The moving end of a drag chain hangs beside a robot's carriage. This part carries it from a steel post, 100 mm square with 8 mm corner radii, 105 mm high on the deck. Measure out from the post's side face, along the track from the post's middle, and up from the deck.

- The chain's end has a flat top at 77 up, with two M6 threads at 102 and 174 out, 172 along.
- A cable clamp hangs at the same height, with M5 threads at 68 out, 56 and 148 along.
- The chain hangs below and runs on along the track; its cables turn off through the clamp toward the carriage. The space for both stays free.
- Allow 50 N at the chain's end, in any direction.
- The post is plain structural steel and may be welded or drilled.
- 200 a year, indoors, with spatter.

The load hangs well to one side of the post, so the part must resist twist as well as bending. One sheet of 3 mm S235 does both jobs. Three folds make a channel with a roof, a deep web on one side, a short web on the other and a shelf that runs out over the chain.

The channel is 84 mm wide, exactly the flat between the post's corner radii, so the weld lies on flat metal. Its roof is flush with the post's top. The deep web measures 94 mm at the root and is cut away at a slant to 36 mm at the tip, where there is little moment. With 50 N about 150 mm off the channel, it twists by roughly half a degree.

The shelf's underside lies at 77 mm. Chain and clamp are drawn up against it by screws from above, which a key reaches freely. All holes are cut in the flat.

The model, in CadQuery:

```python
"""Chain arm, drawn where it sits on the robot: the post's side face is x = -402 and out is -x, the post's middle is y = -10, the deck is z = 225."""

import cadquery as cq

DECK_Z = 225
CLEAR = {5: 5.5, 6: 6.6}

TRAY_Z = (124, 174)
TRAY_T = 2
SHEET = 3
CHAIN_X = -540
CHAIN_H = 35
CHAIN_R = 70
CHAIN_END = 150
CHAIN_Z = TRAY_Z[0] + TRAY_T + 1 + CHAIN_H / 2
CHAIN_TOP = CHAIN_Z + 2 * CHAIN_R + CHAIN_H / 2
CHAIN_SPOTS = [(CHAIN_X + across, CHAIN_END + along) for along, across in [(12, -36), (12, 36)]]
ARM_CLAMP_AT = (-470, 92)
ARM_CLAMP_SPOTS = [(ARM_CLAMP_AT[0], ARM_CLAMP_AT[1] + a) for a in (-46, 46)]
POST = 100
POST_AT = (-352, -10)
POST_H = 105
CHAIN_ARM_X, CHAIN_ARM_HALF, CHAIN_ARM_WEB, SHELF_END = (-622, POST_AT[0] - POST / 2), 42, (294, -452, 236), CHAIN_END + 30  # the chain arm is measured from the floor
CHAIN_ARM_TOP = DECK_Z + POST_H

(tip, root), (high, knee, low) = CHAIN_ARM_X, CHAIN_ARM_WEB
near, far = POST_AT[1] - CHAIN_ARM_HALF, POST_AT[1] + CHAIN_ARM_HALF
shelf_top = CHAIN_TOP + SHEET

# The sheet's section: up the web, over the top, down and out along the shelf
arm = (
    cq.Workplane("YZ", origin=(tip, 0, 0))
    .polyline([
        (near, low),
        (near, CHAIN_ARM_TOP),
        (far, CHAIN_ARM_TOP),
        (far, shelf_top),
        (SHELF_END, shelf_top),
        (SHELF_END, CHAIN_TOP),
        (far - SHEET, CHAIN_TOP),
        (far - SHEET, CHAIN_ARM_TOP - SHEET),
        (near + SHEET, CHAIN_ARM_TOP - SHEET),
        (near + SHEET, low),
    ])
    .close()
    .extrude(root - tip)
)

# Bent to an inside radius of one thickness
bends = [
    (near, CHAIN_ARM_TOP, 2 * SHEET),
    (near + SHEET, CHAIN_ARM_TOP - SHEET, SHEET),
    (far, CHAIN_ARM_TOP, 2 * SHEET),
    (far - SHEET, CHAIN_ARM_TOP - SHEET, SHEET),
    (far - SHEET, CHAIN_TOP, 2 * SHEET),
    (far, shelf_top, SHEET),
]
for y, z, radius in bends:
    arm = arm.edges(cq.selectors.NearestToPointSelector(((tip + root) / 2, y, z))).fillet(radius)

# The web's slanted lower edge
arm = arm.cut(cq.Workplane("XZ").polyline([(tip, high), (tip, low), (knee, low)]).close().extrude(POST))

# Clearance holes through the shelf
for spots, size in ((CHAIN_SPOTS, 6), (ARM_CLAMP_SPOTS, 5)):
    arm = arm.cut(
        cq.Workplane("XY", origin=(0, 0, CHAIN_TOP)).pushPoints(spots).circle(CLEAR[size] / 2).extrude(SHEET)
    )

result = arm
```
